Please design the lid of a nitrogen head with twelve needles. It closes the gas pocket and seals each needle where it leaves at the top. Datum: centre of the lid's seating face, in mm.

The body below is 114 x 92 mm. Three channels run along x at y = 0 and ±26.5, each 9 mm wide, 88.5 mm long and 7.7 mm deep. A gasket round them stands 0.3 mm proud.

Needles, 2.1 mm thick, pass through each channel at x = ±13.25 and ±39.75. Their gas ports lie 7 mm below the datum and must stay in open gas. Each needle takes an EPDM ring, 1.8 mm bore and cord, and an M6x0.75 gland reaching 4.2 mm in from above.

M4 screws stand 5 mm above the datum, for nuts, at (0, ±41), (±52.5, 0), (±52.5, ±41), (±26.5, ±13.25).

Gas at 0.8 bar lifts the lid with about 350 N. Yearly need: 1,000.

The screws and the glands ask for different thicknesses. The screws stand only 5 mm above the seat, so the plate is 1.5 mm thick and leaves 3.5 mm, over four full turns, for the nuts. The gland's 4.2 mm and 2.3 mm for the squeezed ring make a seat 6.5 mm deep. Three ribs under the plate, 5.8 mm high, bring the metal there to 7.3 mm.

- Ribs: 8.9 mm wide in 9 mm channels, so they also locate the lid. They leave 1.45 mm of metal beside each gland's thread and 1.9 mm of channel for gas, in which the ports lie.
- Ring seats: 5.2 mm bores round a 2.1 mm needle leave 1.55 mm for the 1.8 mm cord, a 14% squeeze. A 0.8 mm floor with a 2.3 mm hole holds the ring.
- Screws: twelve 4.5 mm holes. Each screw carries 350 / 12 = 29 N of gas load, besides the gasket's.

It is milled from aluminium, top and seats first, then the ribs, and anodised grey.

The part in CadQuery (millimetres):

```python
"""Lid. A thin plate with three ribs below, which take the upper glands."""

import cadquery as cq

CLEAR = {3: 3.4, 4: 4.5}
PITCH = 26.5
WELLS = [((i - 1.5) * PITCH, (j - 1) * PITCH) for j in range(3) for i in range(4)]
BODY = (114, 92, 15)
LID_T = 1.5
LID = (BODY[0] - 0.4, BODY[1] - 0.4)
BOLTS = [(x, y) for x in (-52.5, 0, 52.5) for y in (-41, 0, 41) if x or y] + [(x * PITCH, y * PITCH / 2) for x in (-1, 1) for y in (-1, 1)]
ROWS = [(0, j * PITCH) for j in (-1, 0, 1)]
RIB_W = 8.9
RIB_H = 5.8
GLAND_TAP = 4.15
SEAT_D = 5.2
SEAT_DEPTH = 6.5
NEEDLE_HOLE = 2.3


def gland_seats(top):
    """The gland's thread, the O-ring's seat and the needle's hole, down from the current place."""
    return (
        top.pushPoints(WELLS).hole(6, GLAND_TAP)
        .pushPoints(WELLS).hole(SEAT_D, SEAT_DEPTH)
        .pushPoints(WELLS).hole(NEEDLE_HOLE, SEAT_DEPTH + 1.5)
    )


lid = (
    cq.Workplane("XY")
    .rect(*LID)
    .extrude(LID_T)
    .edges("|Z")
    .fillet(1)
)
ribs = (
    cq.Workplane("XY")
    .pushPoints(ROWS)
    .slot2D(3 * PITCH + RIB_W, RIB_W)
    .extrude(-RIB_H)
)
lid = lid.union(ribs)
lid = gland_seats(lid.faces(">Z").workplane(origin=(0, 0, LID_T)))
lid = lid.pushPoints(BOLTS).hole(CLEAR[4])

result = lid
```
